- Carries a laser scanner at the right height above the front shelf of an indoor robot.
- Datum: floor, midway between the drive wheels; x forward, mm.
- Scanner: 50 x 50 base centred at (322, 0), underside at 121, 150 g. M3 threads in its underside on 36 x 36.
- Shelf: top at 103, 3 mm thick, ending at x 334 in a downward bend. It has 4.5 holes at x 304 and 320, y ±44, reached from below only once the robot is built.
- Radios stand on the shelf from y ±58 outwards. The skirt's inner face is at x 358.8.
- The scanner must stay level. 300 a year.

The scanner's screws come from below, yet its seat is only 18 mm above a closed shelf. So the bracket is a hat: scanner and bracket are screwed together on the bench, through four 3.4 mm holes in the raised top, and the pair then goes onto the shelf as one.

It is 2 mm DX51D, laser-cut and folded four times. The top lies at 121 mm, with 16 mm of space under it for the screw heads. The legs stand 56 mm apart inside, and the feet reach out to y ±52, 6 mm short of the radios. Clinch nuts in the feet take M4 screws from under the shelf, where a hand can get at them.

The bracket is 50 mm long, like the scanner, so it overhangs the shelf's end by 13 mm. Both pairs of feet holes stay behind the shelf's bend. For 150 g that overhang is harmless, and the wide feet keep the top level.

The part in build123d (millimetres):

```python
"""Lidar bracket."""

from functools import cache
from build123d import *

PAN_T = 3
CASTER_H = 100
SHELF_TOP = CASTER_H + PAN_T
LIDAR_X = 322
LIDAR_W = 50
LIDAR_Z = 121
LIDAR_HOLES = 36
LIDAR_BRACKET_T = 2
CLEAR = {3: 3.4, 4: 4.5, 5: 5.5, 6: 6.6, 8: 9}  # clearance holes
CLINCH_HOLE = {3: 4.2, 4: 5.4}  # self-clinching nuts and standoffs
SIDES = (1, -1)  # left, right


def paired(*spots):
    """Each (x, y) on the left, then on the right."""
    return [(x, s * y) for x, y in spots for s in SIDES]


def grid(x, y, pitch):
    """Four holes about (x, y)."""
    return [(x + i * pitch[0] / 2, y + j * pitch[1] / 2) for i in SIDES for j in SIDES]


LIDAR_BOLTS = grid(LIDAR_X, 0, (LIDAR_HOLES,) * 2)
LIDAR_FEET = paired((304, 44), (320, 44))


def folded(path, t, r=None):
    """Section of a sheet of thickness t that lies left of the path, folded with inside radius r at each corner."""
    points = [Vector(p) for p in path]
    lefts = [Vector(a.Y - b.Y, b.X - a.X).normalized() for a, b in zip(points, points[1:])]
    mitres = [lefts[0], *[(m + n) / (1 + m.dot(n)) for m, n in zip(lefts, lefts[1:])], lefts[-1]]
    others = [p + m * t for p, m in zip(points, mitres)]
    face = Face(Wire.make_polygon(points + others[::-1]))
    for p, q, m, n in zip(points[1:], others[1:], lefts, lefts[1:]):
        for corner, radius in zip((q, p) if m.cross(n).Z > 0 else (p, q), (r or t, (r or t) + t)):
            face = face.fillet_2d(radius, [face.vertices().sort_by_distance(corner)[0]])
    return face


def bore(plane, spots, d, depth):
    """Holes that reach depth to each side of the plane."""
    with Locations(*[plane.location * Pos(*spot) for spot in spots]):
        Cylinder(d / 2, 2 * depth, mode=Mode.SUBTRACT)


def level(z):
    return Plane.XY.offset(z)


@cache
def make_lidar_bracket():
    half = [(-LIDAR_FEET[0][1] - 8, SHELF_TOP), (-LIDAR_W / 2 - 3, SHELF_TOP), (-LIDAR_W / 2 - 3, LIDAR_Z - LIDAR_BRACKET_T)]
    with BuildPart() as bracket:
        extrude(Plane.YZ.offset(LIDAR_X) * folded(half + [(-y, z) for y, z in half[::-1]], LIDAR_BRACKET_T), LIDAR_W / 2, both=True)
        bore(level(LIDAR_Z), LIDAR_BOLTS, CLEAR[3], LIDAR_BRACKET_T)
        bore(level(SHELF_TOP), LIDAR_FEET, CLINCH_HOLE[4], LIDAR_BRACKET_T)
    return bracket.part


result = make_lidar_bracket()
```
